Two of these fixed panels form a drone's V-tail, and one shape must serve either side. In the panel's own plane, u is the distance in mm from the aircraft's centre plane and stations run aft from the nose tip. The root sits in a socket whose floor runs from u 28 at station 718 to u 18 at 832. Two carbon tubes, 3 × 2 and 160 long, start at u 11, stations 744 and 766, and sweep aft 16°. A movable surface hangs behind on a 2 mm rod through u 16, station 795 and u 220, station 838; it has room for lugs at u 78 and u 198. The rod turns in flanged bushes with a 2.5 shank and 4 flange. In a dive the air pushes 8 N, 90 from the root. With 60 aircraft a year, 120 panels are needed.

One shape for both sides means a symmetrical section, so the left panel is the right one turned over. I make it 10% thick and sinter it tip up in PA12 with 0.8 mm skins.

The skins take most of the bending: at the root, with some 2700 mm⁴ at 1.7 GPa, they are about six times as stiff as the two tubes, with 6.4 mm⁴ at 120 GPa. But they end in the socket, where only glue holds them. The tubes run on into the fuselage, so they hold the panel even if that glue fails. Alone they would see 8 × 90 / (2 × 2.13 mm³) = 169 MPa, well within carbon tube. Collars at the root and on three ribs hold them, and the last collars are blind with 2 mm of room for shrinkage in the cold.

A short stub at the root holds one bush and the lug at u 198 the other, so the bearings stand far apart. The lug at u 78 has a plain 2.5 mm hole; it steadies the rod and locates the surface along it. Bush seats stay as sintered at 3 mm; epoxy sets round the bushes with the rod in place, which lines them up.

Four slots in the hinge gap empty the bays of powder, where they hardly show to the air.

The part in FreeCAD (millimetres):

```python
"""Tail panel. x is u, y is minus the station, and z is square to the panel's plane."""

import math
import FreeCAD as App
import Part
from FreeCAD import Vector

WALL = 0.8  # skins, ribs and frames
BOND = 0.2  # epoxy line
SLIP = 0.3  # play; here it only deepens the seat of a bush
END_PLAY = 2  # beyond the outer end of each tube: 40 K of cold shrinks the nylon along it by 0.7, and the carbon hardly at all
LEAD_IN = 0.4  # chamfer at the mouth of a bore
EDGE = 0.9  # thickness of the trailing edges
POWDER_SLOT = (12, 4)  # lets the loose powder out of a closed bay
ROOT_RIB = 1.2
HINGE_FREE = 2.5  # the guides on the rod's way, which are left as sintered
BUSH, BUSH_FLANGE = (2.5, 2.5), (4, 0.5)  # a flanged bush: diameter and length of its shank, and of its flange
BUSH_SEAT, BUSH_SUNK = 3, 0.2  # as sintered: the epoxy sets with the waxed rod through both bushes; depth of the flange's seat in a slanting face
LUG_WIDTH = 2.5
LUG_EYE, LUG_NECK = BUSH_SEAT + 2 * WALL, 4
TAIL = [(16, 713, 830.5, 0.1), (200, 787.2, 868, 0.1)]
TAIL_TIP = [(204, 789.3, 868.8, 0.097), (207, 792.5, 869.4, 0.09), (209.5, 798, 870, 0.076), (211.3, 806, 870.4, 0.055), (212.3, 817, 870.7, 0.03)]
TAIL_ROOT = ((28, 718), (18, 832))  # the root's face, sunk in the fuselage
TAIL_GAP_LINE, TAIL_GAP = ((30, 793.6), (212, 832.1)), 0.8
TAIL_STUB = ((29.6, 795), (24.2, 831))
TAIL_LUGS = (78, 198)  # the inner lug locates the surface, the outer carries a bush
TAIL_RIBS, TAIL_VENTS = (70, 117, 163), (47, 98, 142, 180)  # a powder slot for each bay, in the hinge gap
TAIL_ROD_START = 23.2
TAIL_SPAR, TAIL_SPAR_LENGTH, TAIL_SPAR_SWEEP = (3, 2), 160, 16
TAIL_SPAR_U, TAIL_SPAR_STATIONS = 11, (744, 766)  # their inner ends
UP = Vector(0, 0, 1)
OUT = Vector(1, 0, 0)


def at(x, station, z):
    return Vector(x, -station, z)


def middle(pair):
    return (pair[0] + pair[1]) / 2


def on_line(a, b, value):
    """The second coordinate of the line from a to b where its first is value."""
    return a[1] + (b[1] - a[1]) * (value - a[0]) / (b[0] - a[0])


def z_dir(plane):
    return plane.Rotation.multVec(Vector(0, 0, 1))


def offset(plane, distance):
    """The placement, moved along its own z."""
    return App.Placement(plane.Base + z_dir(plane) * distance, plane.Rotation)


def boss(d, start, way, length):
    return Part.makeCylinder(d / 2, length, start, way)


def bore(d, mouth, way, depth, lead=LEAD_IN):
    """A hole with a lead-in at its mouth."""
    cone = Part.makeCone(d / 2 + lead, d / 2, lead, mouth, way)
    return cone.fuse(Part.makeCylinder(d / 2, depth - lead, mouth + way * lead, way))


def plan(corners, zs):
    """An upright prism through corners (x, station)."""
    points = [at(x, station, zs[0]) for x, station in corners]
    return Part.Face(Part.makePolygon(points + points[:1])).extrude(UP * (zs[1] - zs[0]))


def slot_prism(plane, length, height, depth):
    """A slot with round ends, along the placement's x, extruded along its z."""
    a, r = (length - height) / 2, height / 2
    outline = Part.Wire([
        Part.LineSegment(Vector(-a, -r, 0), Vector(a, -r, 0)).toShape(),
        Part.Arc(Vector(a, -r, 0), Vector(a + r, 0, 0), Vector(a, r, 0)).toShape(),
        Part.LineSegment(Vector(a, r, 0), Vector(-a, r, 0)).toShape(),
        Part.Arc(Vector(-a, r, 0), Vector(-a - r, 0, 0), Vector(-a, -r, 0)).toShape(),
    ])
    return Part.Face(outline).extrude(Vector(0, 0, depth)).transformed(plane.toMatrix())


def tail_section(u):
    """Leading edge, trailing edge and thickness."""
    ends = [(row[0], row[1], row[2], row[3] * (row[2] - row[1])) for row in TAIL]
    return [on_line((ends[0][0], ends[0][i]), (ends[1][0], ends[1][i]), u) for i in (1, 2, 3)]


def half_thickness(section, station):
    """Half the thickness of a NACA four-digit section."""
    lead, trail, thick = section
    f = max((station - lead) / (trail - lead), 0)
    return 5 * thick * (0.2969 * math.sqrt(f) - 0.126 * f - 0.3516 * f ** 2 + 0.2843 * f ** 3 - 0.1036 * f ** 4) + EDGE * f / 2


def spline(points):
    curve = Part.BSplineCurve()
    curve.interpolate(Points=points, Parameters=[float(k) for k in range(len(points))])
    return curve.toShape()


def line(a, b):
    return Part.LineSegment(a, b).toShape()


def foil(span, section, inset=0.0):
    """The section's outline; inset, it is the hollow, which stops short of both edges."""
    def point(u):
        station = section[0] + u * u * (section[1] - section[0])
        return at(span, station, math.copysign(half_thickness(section, station), u))

    def where(half, low, high):
        for _ in range(30):
            u = (low + high) / 2
            low, high = (u, high) if point(u).z - point(-u).z < 2 * half else (low, u)
        return u

    def inner(u):
        along = (point(u + 1e-4) - point(u - 1e-4)).normalize()
        return point(u) + along.cross(OUT) * -inset

    if not inset:
        points = [point(k / 10) for k in range(10, -11, -1)]
        return Part.Wire([spline(points), line(points[-1], points[0])])
    first, last = where(inset + 1.2, 0, 0.5), where(inset + 0.4, 1, 0.6)
    spots = [first + (last - first) * k / 8 for k in range(9)]
    upper = [inner(u) for u in spots[::-1]]
    lower = [inner(-u) for u in spots]
    return Part.Wire([spline(upper), line(upper[-1], lower[0]), spline(lower), line(lower[-1], upper[0])])


def tail_body(inset=0.0):
    spans = (TAIL[0][0], TAIL[1][0] + (3 if inset else 0))
    return Part.makeLoft([foil(u, tail_section(u), inset) for u in spans], True, True)


def tail_tip():
    wires = [foil(u, (lead, trail, t * (trail - lead))) for u, lead, trail, t in (TAIL[1], *TAIL_TIP)]
    return Part.makeLoft(wires, True, False, False, 8)


def rib(span, section, stations, thick=WALL, spare=3):
    """A rib from span outward, with a slot (first and last station) that leaves so much above and below."""
    plate = Part.makeBox(thick, 220, 50, Vector(span, -middle(section[:2]) - 110, -25))
    length = stations[1] - stations[0]
    height = max(2 * (min(half_thickness(section, s) for s in stations) - spare), 4)
    slot = Part.makeBox(thick, length, height, Vector(span, -stations[1], -height / 2))
    corners = [e for e in slot.Edges if abs(e.CenterOfMass.x - span - thick / 2) < 1e-4]
    return plate.cut(slot.makeFillet(0.45 * min(length, height), corners))


def hinge(section_at, front_at, spans):
    """The hinge of a surface whose round nose starts at front_at(span): a placement on the axis (z outward, x aft), and the nose's radii."""
    points, radii = [], []
    for span in spans:
        radius = 0
        for _ in range(4):
            radius = half_thickness(section_at(span), front_at(span) + radius)
        points.append(at(span, front_at(span) + radius, 0))
        radii.append(radius)
    way = (points[1] - points[0]).normalize()
    aft = way.cross(UP)
    return App.Placement(points[0], App.Rotation(aft, way.cross(aft), way, "ZXY")), radii


def tail_rear(u):
    return on_line(*TAIL_GAP_LINE, u)


TAIL_HINGE = hinge(tail_section, lambda u: tail_rear(u) + TAIL_GAP, (TAIL[0][0], TAIL[1][0] + 20))


def on_hinge(axis, span):
    """The hinge's placement, moved along it to that span."""
    return offset(axis[0], (span - axis[0].Base.x) / z_dir(axis[0]).x)


def lug(plane, length):
    eye = Part.makeCylinder(LUG_EYE / 2, LUG_WIDTH, Vector(0, 0, -LUG_WIDTH / 2))
    neck = Part.makeBox(length, LUG_NECK, LUG_WIDTH, Vector(-length, -LUG_NECK / 2, -LUG_WIDTH / 2))
    return eye.fuse(neck).removeSplitter().transformed(plane.toMatrix())


def bush_seat(mouth, way):
    """Takes a bush from an open face; its flange stops on a seat that is square to the rod."""
    flange = boss(BUSH_FLANGE[0] + 2 * BOND, mouth, -way, BUSH_FLANGE[1])
    return flange, bore(BUSH_SEAT, mouth, way, BUSH[1] + SLIP, 0.2)


def powder_slot(plane, depth):
    """From a hinge's axis forward."""
    along = z_dir(plane)
    forward = plane.Rotation.multVec(Vector(-1, 0, 0))
    turn = App.Rotation(along, forward.cross(along), forward, "ZXY")
    return slot_prism(App.Placement(plane.Base, turn), *POWDER_SLOT, depth)


TAIL_SPAR_WAY = App.Rotation(UP, -TAIL_SPAR_SWEEP).multVec(OUT)


def outside_root(by=0.0):
    """All that lies outboard of a tail panel's root face."""
    stations = (700, 880)
    spans = [on_line(*(corner[::-1] for corner in TAIL_ROOT), s) - by for s in stations]
    return plan([(spans[0], stations[0]), (230, stations[0]), (230, stations[1]), (spans[1], stations[1])], (-20, 20))


def spar_at_root(station):
    """How far along a tail spar it passes the panel's root face."""
    (u0, s0), (u1, s1) = TAIL_ROOT
    slope = (u1 - u0) / (s1 - s0)
    return (u0 + slope * (station - s0) - TAIL_SPAR_U) / (TAIL_SPAR_WAY.x + slope * TAIL_SPAR_WAY.y)


def stub_edge(station):
    return on_line(*(corner[::-1] for corner in TAIL_STUB), station)


def ruddervator_room(front, inboard):
    """All behind the tail panel's rear face and outboard of its stub, grown forward and inboard."""
    u = stub_edge(tail_rear(TAIL_STUB[0][0]) - front) - inboard
    return plan([(u, tail_rear(u) - front), (230, tail_rear(230) - front), (230, 890), (stub_edge(890) - inboard, 890)], (-20, 20))


TAIL_ROD = on_hinge(TAIL_HINGE, TAIL_ROD_START)
STUB_FACE = stub_edge(-on_hinge(TAIL_HINGE, TAIL_STUB[0][0]).Base.y)  # where the hinge rod enters the stub
TAIL_BUSHES = [(plane.Base, -z_dir(TAIL_ROD)) for plane in (on_hinge(TAIL_HINGE, STUB_FACE - BUSH_SUNK), offset(on_hinge(TAIL_HINGE, TAIL_LUGS[1]), LUG_WIDTH / 2))]


def tail_spar_collars(station):
    """Start and length of the collars that carry a spar in the root and the ribs; the last is blind, with room for the cold."""
    start = at(TAIL_SPAR_U, station, 0)
    spans = ((TAIL_ROOT[1][0], 15), *((u - 2.5, 6 + END_PLAY * (u == TAIL_RIBS[-1])) for u in TAIL_RIBS))
    return [(start + TAIL_SPAR_WAY * ((u - TAIL_SPAR_U) / TAIL_SPAR_WAY.x), length) for u, length in spans]


inside = []
for u in TAIL_RIBS:
    first, second = (s + (u - TAIL_SPAR_U) * math.tan(math.radians(TAIL_SPAR_SWEEP)) for s in TAIL_SPAR_STATIONS)
    inside.append(rib(u, tail_section(u), (first + 5, second - 5), spare=2.2))
for station in TAIL_SPAR_STATIONS:
    for start, length in tail_spar_collars(station):
        inside.append(boss(TAIL_SPAR[0] + 2, start, TAIL_SPAR_WAY, length))
inside.append(ruddervator_room(WALL + BOND, 12))
for u in TAIL_LUGS:  # ties each lug to both skins
    length, width = max(TAIL_HINGE[1]) + 5, LUG_WIDTH + 2
    tie = Part.makeBox(length, 20, width, Vector(-length, -10, -width / 2))
    inside.append(tie.transformed(on_hinge(TAIL_HINGE, u).toMatrix()))
inside = inside[0].multiFuse(inside[1:]).removeSplitter()

panel = tail_body().fuse(tail_tip())
panel = panel.common(outside_root())
panel = panel.cut(ruddervator_room(0, 0))
hollow = tail_body(WALL).common(outside_root(-ROOT_RIB)).cut(inside)
panel = panel.cut(hollow)
for station in TAIL_SPAR_STATIONS:
    mouth = spar_at_root(station) - LEAD_IN
    panel = panel.cut(bore(TAIL_SPAR[0] + 2 * BOND, at(TAIL_SPAR_U, station, 0) + TAIL_SPAR_WAY * mouth, TAIL_SPAR_WAY, TAIL_SPAR_LENGTH + END_PLAY - mouth, 2 * LEAD_IN))
    for start, _ in tail_spar_collars(station)[1:]:
        panel = panel.cut(bore(TAIL_SPAR[0] + 2 * BOND, start, TAIL_SPAR_WAY, 2 * LEAD_IN))
upright = App.Rotation(Vector(0, 1, 0), Vector(0, 0, 1), Vector(1, 0, 0), "ZXY")
for y in (-middle(TAIL_SPAR_STATIONS) - 3.5, -TAIL_SPAR_STATIONS[0] + 7):  # lets the powder out
    panel = panel.cut(slot_prism(App.Placement(Vector(TAIL[0][0], y, 0), upright), 11, 5, 14))
for u in TAIL_VENTS:
    panel = panel.cut(powder_slot(on_hinge(TAIL_HINGE, u), max(TAIL_HINGE[1]) + TAIL_GAP + 2))
for u in TAIL_LUGS:
    plane = on_hinge(TAIL_HINGE, u)
    panel = panel.fuse(lug(plane, max(TAIL_HINGE[1]) + TAIL_GAP + WALL / 2)).removeSplitter()
    panel = panel.cut(bore(HINGE_FREE, offset(plane, LUG_WIDTH / 2).Base, -z_dir(plane), LUG_WIDTH, 0.2))
for mouth, way in TAIL_BUSHES:
    for tool in bush_seat(mouth, way):
        panel = panel.cut(tool)
panel = panel.cut(boss(HINGE_FREE, *TAIL_BUSHES[0], 14))

result = panel.removeSplitter()
Part.show(result)
```
